Design the hub that turns a switch crank. Heights are from the face of the mounting plate, toward the operator.

It runs in two steel plates with 22 mm bores, at 0 to 3.04 and at 88 to 91.04. Two crank arms, 4.76 thick with 25.5 bores, are welded on with their rear faces at 28 and 81.3. A square shaft, 11.11 across, enters from the front and ends at 57.7. It must slide in at assembly and then be fixed from in front of the plates.

The shaft brings up to 25 N m. A spring loads the crank with up to 965 N at height 67. The swing is 80 degrees, a few times a year, indoors. 600 are needed a year.

The arms are welded on, so the hub is mild steel S235; leaded free-cutting bar would turn faster but welds badly.

It is turned from 25.4 mm bar, which fits the arms' bores. The ends are turned down to journals of 21.88 for the 22 bores, and the shoulders at 3.19 and 87.85 keep 0.15 mm of end play at each plate.

The square hole is broached to 11.21, so the shaft slides in. A long broach cut is hard work, so a 16.5 bore relieves the rear up to height 77. It is wider than the square's 15.9 diagonal, and about 31 mm of full square remains at the front. The relieved tube sees only about 10 MPa from 25 N m.

The front journal runs on to 109, which leaves room for an M5 set screw at 101, its hole 7.5 mm clear of the plate. Zinc plating follows the welding.

The part in CadQuery (millimetres):

```python
"""Crank hub."""

import math
import cadquery as cq

PLATE = 3.04
HUB_D, JOURNAL_D, HUB_TOP, SET_SCREW_Z = 25.4, 22, 109, 101
HUB_BORE, HUB_BORE_Z = 16.5, 77  # clears the broach below the square
SHAFT = 11.112
HUB_SQUARE = SHAFT + 0.1
MECH_H = 88
SHOULDERS = (PLATE + 0.15, MECH_H - 0.15)  # of the hub, between the plates


def turned(corners):
    """Revolves (radius, z) corners about Z."""
    return cq.Workplane("XZ").polyline(corners).close().revolve(360, (0, 0, 0), (0, 1, 0))


def drilled(d, start, end):
    """A blind hole on the axis that ends in the point of a 140 degree drill."""
    point = math.copysign(d / 2 * math.tan(math.radians(20)), end - start)
    return turned([(0, start), (d / 2, start), (d / 2, end), (0, end + point)])


r, (low, high) = JOURNAL_D / 2 - 0.06, SHOULDERS
hub = turned([
    (0, 0.3), (r - 0.4, 0.3), (r, 0.7), (r, low), (HUB_D / 2, low),
    (HUB_D / 2, high), (r, high), (r, HUB_TOP - 1), (r - 1, HUB_TOP), (0, HUB_TOP),
])
hub = hub.cut(drilled(HUB_BORE, 0, HUB_BORE_Z))
hub = hub.cut(cq.Workplane("XY").rect(HUB_SQUARE, HUB_SQUARE).extrude(HUB_TOP))
hub = hub.cut(cq.Workplane("XZ").center(0, SET_SCREW_Z).circle(5 / 2).extrude(-HUB_D))

result = hub
```
